Two wireless antennas stand behind the camera on top of a cart, one at each side. They need a holder; 80 a year.

Datum: the pedestal's flat top, 188 behind the column's face, on the cart's middle.
- Antennas: 18 g each, on 1/4-36 bulkhead sockets whose axes lie level and point outward, 31 above the top. The sockets' outer seats are 112 apart.
- Their leads come up through the pedestal by a slot of 28 × 9, 2 ahead of the datum.
- Two M3 threads in the pedestal, at 38 to either side and 1 ahead.
- The camera's foot ends 11.5 ahead of the datum; the pedestal ends 12 behind it.
- Three plugs enter the camera's back from the rear, their axes between 28 left and 38 right, 11 to 19 above the top. They must stay free.
- Hands wipe here daily.

The camera's plugs need the middle, so the holder has to be open there: a U with a low base and an upright at each end. I fold it from one strip of 1.5 mm 5052, which is ample for 18 g an antenna.

The uprights' outer faces are 112 apart and form the sockets' seats, each with a 6.5 mm hole at 31. They end at 41, with corners rounded to 5 mm because hands pass here. The base is only 1.5 thick and lies below the lowest plug.

The strip is 20 deep. That leaves 1.5 mm to the camera's foot and 2 mm to the pedestal's rear edge. The base repeats the lead slot, so that one grommet can line both sheets, and has two 3.4 mm holes for the screws. The piece is small enough to tumble, which takes off the laser's edges before the powder coat. The two 6.5 mm holes are plugged for the coat: at 0.08 a side it would leave 6.34, and the sockets' thread is 6.35.

The model, in FreeCAD:

```python
"""Antenna bracket. Stands behind the camera."""

import FreeCAD as App
import Part
from FreeCAD import Vector

RIGHT = Vector(1, 0, 0)
UP = Vector(0, 0, 1)
SIDES = (-1, 1)


def seat(x, y, z, way=UP):
    """The place of a screw, nut or fitting: its origin lies on the work, and its z points away from it."""
    return App.Placement(Vector(x, y, z), App.Rotation(UP, way))


CLEAR = {2: 2.4, 2.2: 2.4, 2.9: 3.2, 3: 3.4, 3.5: 4, 4: 4.5, 5: 5.5, 6: 6.6, 8: 9, 10: 11}
THIN = 1.5
ANTENNA_X = 56
ANTENNA_Z = 31
ANTENNA_SEATS = [seat(s * ANTENNA_X, 0, ANTENNA_Z, RIGHT * s) for s in SIDES]  # reverse SMA, 1/4-36
ANTENNA_SCREWS, ANTENNA_PORT, ANTENNA_PORT_AT = [seat(s * 38, -1, THIN) for s in SIDES], (28, 9), (0, -2)


def holes(seats, d, depth, above=1):
    return [
        Part.makeCylinder(d / 2, depth + above, place.multVec(UP * -depth), place.Rotation.multVec(UP))
        for place in seats
    ]


def oblong(width, height, centre=(0, 0)):
    x, y = centre
    r = height / 2
    half = width / 2 - r
    a, b = Vector(x - half, y - r, 0), Vector(x + half, y - r, 0)
    c, d = Vector(x + half, y + r, 0), Vector(x - half, y + r, 0)
    return Part.Face(Part.Wire([
        Part.LineSegment(a, b).toShape(),
        Part.Arc(b, Vector(x + width / 2, y, 0), c).toShape(),
        Part.LineSegment(c, d).toShape(),
        Part.Arc(d, Vector(x - width / 2, y, 0), a).toShape(),
    ]))


def edges_at(shape, z, length):
    """The edges of one length whose middles lie at one height."""
    return [e for e in shape.Edges if abs(e.CenterOfMass.z - z) < 1e-4 and abs(e.Length - length) < 1e-4]


height, depth = ANTENNA_Z + 10, 20
bracket = Part.makeBox(2 * ANTENNA_X, depth, height, Vector(-ANTENNA_X, -depth / 2, 0))
bracket = bracket.cut(Part.makeBox(
    2 * (ANTENNA_X - THIN), depth + 2, height, Vector(THIN - ANTENNA_X, -depth / 2 - 1, THIN)
))
bracket = bracket.makeFillet(2 * THIN, edges_at(bracket, 0, depth))
bracket = bracket.makeFillet(THIN, edges_at(bracket, THIN, depth))
bracket = bracket.makeFillet(5, edges_at(bracket, height, THIN))

port = oblong(*ANTENNA_PORT, ANTENNA_PORT_AT).extrude(UP * THIN)
bracket = bracket.cut(
    [port] + holes(ANTENNA_SEATS, 6.5, THIN) + holes(ANTENNA_SCREWS, CLEAR[3], THIN)
)

result = bracket.removeSplitter()
Part.show(result)
```
